We need the lowest cross member of a cabinet's front frame, 100 a year. It spans 688 mm between two 19 mm thick cherry stiles, starts 3 mm above the floor, and ends at 115 mm, where the lower doors lap its front by 7 mm and a 36 mm wide centre stile stands on its middle. Behind it an 18 mm plywood deck lies with its top flush at 115 mm, and in front a moulding 22 mm thick, its top 86 mm above the floor, must be held with no fixing in sight; allow for 150 N spread along the rail from the deck and another 150 N at mid-span through the centre stile.

A planed cherry board, 688 x 112 x 19 mm, fills the space and lies flush with the stiles. Strength is no issue: the two loads give about 39 Nm at mid-span, and even counting only the 95 mm of height below the dowel holes the stress is about 1.4 MPa.

All joints are 8 mm dowels, drilled in a jig. Each end has two, 56 mm apart, so the rail cannot twist in the frame. Two more in the top edge, 8 mm either side of the middle, locate the centre stile.

The deck is dowelled at 200 mm either side of the middle. Those holes go only 13 mm into the back, which leaves 6 mm of sound wood at the front.

Three countersunk holes run through from behind, at the middle and 300 mm to each side, 35 mm above the floor. A 4 x 35 screw passes the 19 mm rail and bites 16 mm into the 22 mm moulding, so nothing shows.

The model, in FreeCAD:

```python
"""Bottom rail. The origin is the middle of its lower front edge, 3 above the floor."""

import FreeCAD as App
import Part
from FreeCAD import Vector

OPENING = 344
BOARD = 19
PLY = 18
BASE_SCREW_Z = 35
GLIDE_H = 3
LOWER = (108, 747)  # lower and upper edge of the lower doors, from the floor
OVERLAP = 7
DOWEL_D, DOWEL_L = 8, 32
LARGE = (4, 35)
BOTTOM_RAIL = (GLIDE_H, LOWER[0] + OVERLAP)

height = BOTTOM_RAIL[1] - BOTTOM_RAIL[0]
dowel_depth = DOWEL_L / 2 + 1

END_DOWELS = (height / 4, height * 3 / 4)
CENTRE_DOWELS = [(x, BOARD / 2) for x in (-8, 8)]
DECK_DOWELS = [(height - PLY / 2, x) for x in (-200, 200)]
BASE_SCREWS = [(BASE_SCREW_Z - GLIDE_H, x) for x in (-300, 0, 300)]

# drilling directions, into the wood
from_right = Vector(-1, 0, 0)
from_left = Vector(1, 0, 0)
from_top = Vector(0, 0, -1)
from_rear = Vector(0, -1, 0)

result = Part.makeBox(2 * OPENING, BOARD, height, Vector(-OPENING, 0, 0))
holes = []

# dowel holes in the ends
for z in END_DOWELS:
    holes.append(Part.makeCylinder(DOWEL_D / 2, dowel_depth, Vector(OPENING, BOARD / 2, z), from_right))
    holes.append(Part.makeCylinder(DOWEL_D / 2, dowel_depth, Vector(-OPENING, BOARD / 2, z), from_left))

# dowel holes in the top edge
for x, y in CENTRE_DOWELS:
    holes.append(Part.makeCylinder(DOWEL_D / 2, dowel_depth, Vector(x, y, height), from_top))

# the deck dowels' middles lie 4 behind the rear face, so these holes are 4 shallower
for z, x in DECK_DOWELS:
    holes.append(Part.makeCylinder(DOWEL_D / 2, dowel_depth - 4, Vector(x, BOARD, z), from_rear))

# countersunk base screws
for z, x in BASE_SCREWS:
    head = Vector(x, BOARD, z)
    holes.append(Part.makeCylinder((LARGE[0] + 0.2) / 2, LARGE[1], head, from_rear))
    holes.append(Part.makeCone(LARGE[0], 0, LARGE[0], head, from_rear))

for hole in holes:
    result = result.cut(hole)

Part.show(result)
```
